Where two rails meet end to end in a hanging wall, something on the outside must keep them in line, chiefly against kinking sideways under 25 Pa of air pressure. It also takes up to 330 N along the rails if a ceiling rod comes loose.

Heights are from the rail's outer edge. A slot for M5 or M6 slot nuts runs at 23.5 mm. A cover plate over the seam begins at 72 mm.

On the top rails a hanger is clamped over this part by the same two M6 screws. They can stand 24 to 29 mm either side of the seam, and the hanger's legs come down to 38 mm. The near side of its rod may come within 22.5 mm of the rail's face. On the bottom rails M5 screws are used. One part should serve both places. 2,000 a year.

The hanger needs a flat seat and the joint needs stiffness, so the section has two zones: a 2 mm tab under the hanger and a hollow box beyond it.

The tab starts 12 mm from the rail's edge. The box runs from 40 to 69 mm, 2 mm clear of the hanger and 3 mm clear of the cover plate. It stands 20 mm out, 2.5 mm short of the rod. With 2 mm walls it has about 10,800 mm⁴ against sideways bending; a plain 2 mm plate of the same height would have 19 mm⁴.

It is extruded in 6063-T6 with one void and even walls, sawn to 76 mm, drilled, tumbled and powder coated. Two 6.6 mm holes, 28 mm either side of the seam, pass M6 screws and also serve M5. At 330 N the tab beside a hole carries about 8 MPa.

The model, in CadQuery:

```python
"""Rail splice."""

import cadquery as cq

FACE = 72
WALL = 2
EDGE_R = 0.5
SLOT_PITCH = 25
SLOT_1 = (FACE - SLOT_PITCH) / 2
M6_CLEAR = 6.6
JOINER_W = 76
SPLICE_TAB, SPLICE_BOX, SPLICE_OUT, SPLICE_SCREW = 12, (40, 69), 20, 28
SIGNS = (-1, 1)


def splice_section():
    """A stiff box on a screw tab; x is the depth, y the height on the rail."""
    low, high = SPLICE_BOX
    return (
        cq.Workplane("YZ")
        .polyline([
            (0, SPLICE_TAB),
            (0, high),
            (-SPLICE_OUT, high),
            (-SPLICE_OUT, low),
            (-WALL, low),
            (-WALL, SPLICE_TAB),
        ])
        .close()
        .moveTo(-SPLICE_OUT / 2, (low + high) / 2)
        .rect(SPLICE_OUT - 2 * WALL, high - low - 2 * WALL)
    )


def cut_length(section, length):
    """A length of profile along x, about its middle."""
    return section.extrude(length / 2, both=True).edges("|X").fillet(EDGE_R)


stock = cut_length(splice_section(), JOINER_W)
screw_holes = (
    cq.Workplane("XZ")
    .pushPoints([(s * SPLICE_SCREW, SLOT_1) for s in SIGNS])
    .circle(M6_CLEAR / 2)
    .extrude(WALL)
)

result = stock.cut(screw_holes)
```
